- Carries the battery under a small car's circuit board. Owners replace the battery with a screwdriver.
- Datum: board underside at the car's middle; y to the rear, z up.
- Cell: 25 (x) × 32 (y) × 10 mm, 16 g, centred, its top at z = -2.7. A cover sheet and a foam pad fill the space above and press it down lightly.
- Three 1.4 mm leads leave the cell's rear end at x = -8.5, one above the other, centres at z = -4.9 to -7.7.
- Board holes: 2.2 mm at (17.5, -12) and (-17.5, 12), for M2 × 5 screws from above through 1.6 mm of board.
- A connector fills x = -24.5 to -14.5, y = -15.3 to -1.8.
- The solder tails of two sockets stick out 1.4 mm under the board, in rows at x = 11.4 and -11.4, y = -10.9 to 6.9. The cover sheet keeps them off the cell.
- Keep |y| under 17.5 for owners' nuts, and z above -17: the car passes over objects on the floor, and may scrape them.
- 3,000 a year.

A pouch cell needs a smooth, closed box, and this one is also the car's belly. I mould it in ABS, open toward the board, with 1.2 mm walls and a 1.4 mm floor. The room is 25.6 × 32.4 mm at the rim and narrows by about 0.2 mm with the draft, so the cell drops in without glue. A 45° lead-in keeps the rim from catching the pouch.

The outside is 28 × 34.8 mm and ends at z = -14.1. Its lower edges have a 1.6 mm radius, so it rides over what it touches.

Two ears, 3 mm thick, reach the screws at opposite corners, clear of the connector. Each has a hexagon pocket with crush ribs that hold an M2 nut, because threads in plastic would wear with each battery change.

A notch in the rear wall, 2 mm wide and 8.6 mm deep, lets the leads be laid in from above with the cell.

The model, in FreeCAD:

```python
"""Cell tray."""

import math

import FreeCAD as App
import Part
from FreeCAD import Vector

TYRE_D = 44
LEAD_IN = 0.3
CRUSH, CRUSH_RIB = 0.2, 0.25  # sharp ribs grip the nuts, tight by twice the moulding tolerance
DRAFT = 1
MOTOR_H = 10
SCREW_HOLE = 2.2
EAR_R = 4
EAR_T = 3
NUT_AF, NUT_H, NUT_PLAY = 4, 1.6, 0.05  # ISO 4032 M2
CELL_L = 32
CELL_W = 25
CELL_T = 10
LEAD_D, LEAD_X = 1.4, -8.5  # 24 AWG, and where the leads leave the cell, one above the other
TRAY_WALL, TRAY_FLOOR, TRAY_R, TRAY_EDGE_R, TRAY_DRAFT = 1.2, 1.4, 1.8, 1.6, 0.5
TRAY_W, TRAY_L = CELL_W + 0.6 + 2 * TRAY_WALL, CELL_L + 0.4 + 2 * TRAY_WALL  # at the rim
TRAY_SCREWS, TRAY_NOTCH = [(side * 17.5, -side * 12) for side in (1, -1)], 2
CELL_SHIELD = (CELL_W, CELL_L - 0.2, 0.5)  # a hard sheet between the cell and the sockets' tails
CELL_PAD_ROOM = 2.2  # the pad holds the cell down in the tray, and gives as it swells
TRAY_DEEP = CELL_PAD_ROOM + CELL_SHIELD[2] + CELL_T
AXLE_Z = TYRE_D / 2
BOARD_Z = AXLE_Z + MOTOR_H / 2
CELL_Z = BOARD_Z - TRAY_DEEP + CELL_T / 2


def regular_polygon(radius, sides, z):
    """A closed wire with a corner on +x; the radius is to the corners."""
    angles = [2 * math.pi * i / sides for i in range(sides)]
    points = [Vector(radius * math.cos(a), radius * math.sin(a), z) for a in angles]
    return Part.makePolygon(points + points[:1])


def hexagon(flat_r, z):
    """A hexagon by the radius to its flats."""
    return regular_polygon(flat_r / math.cos(math.pi / 6), 6, z)


def rounded_rectangle(width, length, r, z):
    x, y = width / 2 - r, length / 2 - r
    arcs = [
        Part.makeCircle(r, Vector(cx, cy, z), Vector(0, 0, 1), 90 * i, 90 * i + 90)
        for i, (cx, cy) in enumerate([(x, y), (-x, y), (-x, -y), (x, -y)])
    ]
    edges = []
    for i, arc in enumerate(arcs):
        following = arcs[(i + 1) % 4]
        edges += [arc, Part.makeLine(arc.Vertexes[-1].Point, following.Vertexes[0].Point)]
    return Part.Wire(edges)


def drafted_block(width, length, r, depth, draft):
    """A rounded block that narrows downwards from z = 0."""
    inset = depth * math.tan(math.radians(draft))
    top = rounded_rectangle(width, length, r, 0)
    bottom = rounded_rectangle(width - 2 * inset, length - 2 * inset, r - inset, -depth)
    return Part.makeLoft([top, bottom], True, True)


def fillet_bottom(block, depth, r):
    return block.makeFillet(r, [e for e in block.Edges if e.CenterOfMass.z < -depth + 0.01])


def slot(x1, x2, y, r, z):
    """A slot along x, its ends centred on x1 and x2."""
    x1, x2 = sorted((x1, x2))
    a, b = Vector(x1, y - r, z), Vector(x2, y - r, z)
    c, d = Vector(x2, y + r, z), Vector(x1, y + r, z)
    return Part.Wire([
        Part.LineSegment(a, b).toShape(),
        Part.Arc(b, Vector(x2 + r, y, z), c).toShape(),
        Part.LineSegment(c, d).toShape(),
        Part.Arc(d, Vector(x1 - r, y, z), a).toShape(),
    ])


def nut_pocket():
    """Cut from under an ear whose top is z = 0: the screw's hole, and a hexagon with three ribs that hold the nut."""
    flat_r = (NUT_AF + NUT_PLAY) / 2
    pocket = Part.Face(hexagon(flat_r, -EAR_T)).extrude(Vector(0, 0, NUT_H))
    rib = Part.Face(regular_polygon(CRUSH_RIB, 4, -EAR_T)).extrude(Vector(0, 0, NUT_H))
    rib.translate(Vector((NUT_AF - CRUSH) / 2 + CRUSH_RIB, 0, 0))
    pocket = pocket.cut([rib.rotated(Vector(0, 0, 0), Vector(0, 0, 1), angle) for angle in (90, 210, 330)])
    lead_h = LEAD_IN + CRUSH
    lead_in = Part.makeLoft(
        [hexagon(flat_r + LEAD_IN, -EAR_T), hexagon(flat_r + LEAD_IN - lead_h, -EAR_T + lead_h)], True, True
    )
    hole = Part.makeCylinder(SCREW_HOLE / 2, EAR_T, Vector(0, 0, -EAR_T))
    return pocket.multiFuse([lead_in, hole]).removeSplitter()


def tray_room():
    """The cell's room, and the notch in the rear wall that its leads are laid into."""
    room = drafted_block(
        TRAY_W - 2 * TRAY_WALL, TRAY_L - 2 * TRAY_WALL, TRAY_R - TRAY_WALL, TRAY_DEEP, TRAY_DRAFT
    )
    room = fillet_bottom(room, TRAY_DEEP, TRAY_EDGE_R - TRAY_WALL)
    lead_in = drafted_block(
        TRAY_W - 2 * (TRAY_WALL - LEAD_IN),
        TRAY_L - 2 * (TRAY_WALL - LEAD_IN),
        TRAY_R - TRAY_WALL + LEAD_IN,
        2 * LEAD_IN,
        45,
    )
    notch_z = CELL_Z - BOARD_Z - LEAD_D / 2 - 0.2
    top = TRAY_NOTCH / 2
    bottom = top + notch_z * math.tan(math.radians(DRAFT))
    y = TRAY_L / 2 - 2 * TRAY_WALL
    profile = Part.makePolygon([
        Vector(LEAD_X - top, y, 0),
        Vector(LEAD_X + top, y, 0),
        Vector(LEAD_X + bottom, y, notch_z),
        Vector(LEAD_X - bottom, y, notch_z),
        Vector(LEAD_X - top, y, 0),
    ])
    notch = Part.Face(profile).extrude(Vector(0, 4 * TRAY_WALL, 0))
    return room.multiFuse([lead_in, notch]).removeSplitter()


ears = []
ear_inset = EAR_T * math.tan(math.radians(DRAFT))
pocket = nut_pocket()
for x, y in TRAY_SCREWS:
    ear = Part.makeLoft(
        [slot(x / 2, x, y, EAR_R, 0), slot(x / 2, x, y, EAR_R - ear_inset, -EAR_T)], True, True
    )
    ears.append(ear.cut(pocket.translated(Vector(x, y, 0))))

tray = drafted_block(TRAY_W, TRAY_L, TRAY_R, TRAY_DEEP + TRAY_FLOOR, TRAY_DRAFT)
tray = fillet_bottom(tray, TRAY_DEEP + TRAY_FLOOR, TRAY_EDGE_R)  # rides over what the wheels straddle
tray = tray.multiFuse(ears).removeSplitter()
tray = tray.cut(tray_room()).removeSplitter()

result = tray
Part.show(result)
```
